- Carries a drone's flight battery between two rails. Datum: midway between the rails; x forward.
- Battery: 186 x 70 x 55 mm, 1.4 kg, centred at x = -11 and lying flat on the tray.
- Four rail clamps with flat tops below, with M3 screws at x = -110 and 55, y = ±66.5.
- A stop block at each end of the battery, on M3 screws at x = -108.5 and 86.5, y = ±28.
- Two straps, 20 x 1.5 mm, at x = ±22, close round battery and tray.
- Load: 27 N downward in a 2 g landing.
- One per aircraft, 1,000 a year, so tooling is hard to justify.

A flat battery on four flat clamps asks for a flat plate. Routed from 2 mm phenolic laminate, it needs no mould or press tool.

The body is 90 mm wide, which leaves room for strap slots beside the 70 mm pack. The slots are 24 x 3 mm, and their inner edges line up with the pack's sides so that the straps pull straight down. Only at the clamps does the plate widen, to 169 mm, as two pairs of ears.

Four windows, 22 x 44 mm, save weight. The section across one of them is the weakest, with 46 mm of material left. With the whole 27 N taken at mid-span between clamps 165 mm apart, it sees 27 x 165 / 4 / 30.7 = 36 MPa. The real load is spread along the pack and so is milder.

The part in build123d (millimetres):

```python
"""Battery tray. z = 0 is its underside, which lies on the clamps, 8 mm above the rails' axes."""

from collections import namedtuple
from build123d import *

Bore = namedtuple("Bore", "at along d depth kind blind square", defaults=("drill", False, False))
CLEAR = {2.5: 2.7, 3: 3.2, 4: 4.2}
Z = Vector(0, 0, 1)
SIDES = (1, -1)
PLATE_T = 2
RAIL_Y = 155 / 2
CLAMP_SCREW = 11
TRAY_CLAMPS = (-110, 55)
TRAY_FROM, TRAY_TO, TRAY_W = -130, 92, 90
BATTERY_X, BATTERY_SIZE = -11, (186, 70, 55)
STRAPS = (-22, 22)
STRAP_W = 20
CHOCK_SIZE = (8, 66, 6)  # a stop at each end of the battery
CHOCKS = [BATTERY_X + s * (BATTERY_SIZE[0] + CHOCK_SIZE[0] + 1) / 2 for s in SIDES]
CHOCK_HOLES = [Bore((0, s * 28, 0), Z, 3, CHOCK_SIZE[2], "tap") for s in SIDES]


def outline(points, radius=0):
    """A polygon that faces up, with its corners rounded."""
    face = Face(Wire.make_polygon(points))
    face = face if face.normal_at().Z > 0 else Face(Wire.make_polygon(points[::-1]))
    return face.fillet_2d(radius, face.vertices()) if radius else face


def pane(x, y, length, width, radius=0):
    return outline([(x + a * length / 2, y + b * width / 2) for a, b in ((-1, -1), (1, -1), (1, 1), (-1, 1))], radius)


def pierce(points, d):
    with Locations(*[tuple(p)[:2] for p in points]):
        Circle(d / 2, mode=Mode.SUBTRACT)


w, ear = TRAY_W / 2, RAIL_Y + 7
rear, front = TRAY_CLAMPS
half = [(TRAY_FROM, ear), (rear + 20, ear), (rear + 24, w), (front - 16, w), (front - 12, ear), (front + 12, ear), (front + 16, w), (TRAY_TO, w)]
with BuildPart() as part:
    with BuildSketch():
        add(outline(half + [(x, -y) for x, y in half[::-1]], 5))
        for x in (-100, -55, 0, 55):
            add(pane(x, 0, 22, 44, 6), mode=Mode.SUBTRACT)
        with Locations(*[(x, s * (BATTERY_SIZE[1] / 2 + 1.5)) for x in STRAPS for s in SIDES]):
            SlotOverall(STRAP_W + 4, 3, mode=Mode.SUBTRACT)
        pierce([(x, s * (RAIL_Y - CLAMP_SCREW)) for x in TRAY_CLAMPS for s in SIDES], CLEAR[3])
        pierce([(x, hole.at[1]) for x in CHOCKS for hole in CHOCK_HOLES], CLEAR[3])
    extrude(amount=PLATE_T)

result = part.part
```
